Where a gripper's toggle link lifts the arm, one pin joins them. The arm is a pair of 3 mm steel plates whose inner faces must stand 13.2 mm apart, with nothing else near this end to space them; their holes can be reamed to suit the pin. Midway between them the link turns on the pin with a PTFE-lined bush, 6 mm inside and 10 mm long. The link pushes with 2.03 kN when the jaw is locked and rocks about 71 degrees against the arm at each stroke. The whole arm swings in a slot 19.8 mm wide. Some grit gets in. One is needed for each gripper, 500 a year.

Two jobs fall to this pin: to carry the link and to set the plates' distance. So I give it shoulders. The middle is 13.2 mm long and 5.97 mm thick, to run in the bush. The ends step down to 5.02 mm and are pressed into 5 mm holes until the plates meet the shoulders.

Taken as a beam on the two plates, it bends with 1,015 × (8.1 − 2.5) = 5.7 N m, or about 270 MPa in the middle. At the shoulder it is about 125 MPa, so the step costs no strength where it counts. Hardened 42CrMo4 at 50 HRC has ample reserve, and the lined bush needs a hard, smooth journal anyway.

The ends finish flush with the plates, 19.2 mm overall, and so stay clear of the slot's walls. The pin is turned; journal and both ends are then ground in one plunge, which keeps them in line.

The model, in FreeCAD:

```python
"""Tail pin. Its shoulders space the side plates."""

import FreeCAD as App
import Part
from FreeCAD import Vector

EDGE = 0.3
RUN, PRESS = 0.03, 0.02  # play of a running fit; interference of a press fit, whose faces are held to IT6
SIDE_PLAY = 0.3  # beside each cut or welded plate
TAIL_D = 6
TAIL_END_D = 5
PLATE_T, LEVER_T = 3, 6
HOOK_GAP = LEVER_T + 2 * SIDE_PLAY
HOOK_W = HOOK_GAP + 2 * PLATE_T
SIDE_GAP = HOOK_W + 2 * SIDE_PLAY
JAW_Y = SIDE_GAP / 2 + PLATE_T
TAIL_PIN = [(TAIL_END_D + PRESS, -JAW_Y, -SIDE_GAP / 2), (TAIL_D - RUN, -SIDE_GAP / 2, SIDE_GAP / 2), (TAIL_END_D + PRESS, SIDE_GAP / 2, JAW_Y)]

cylinders = [Part.makeCylinder(d / 2, stop - start, Vector(0, 0, start)) for d, start, stop in TAIL_PIN]
body = cylinders[0].multiFuse(cylinders[1:]).removeSplitter()
rims = [e for e in body.Edges if abs(abs(e.CenterOfMass.z) - JAW_Y) < 1e-4]

result = body.makeChamfer(EDGE, rims)
Part.show(result)
```
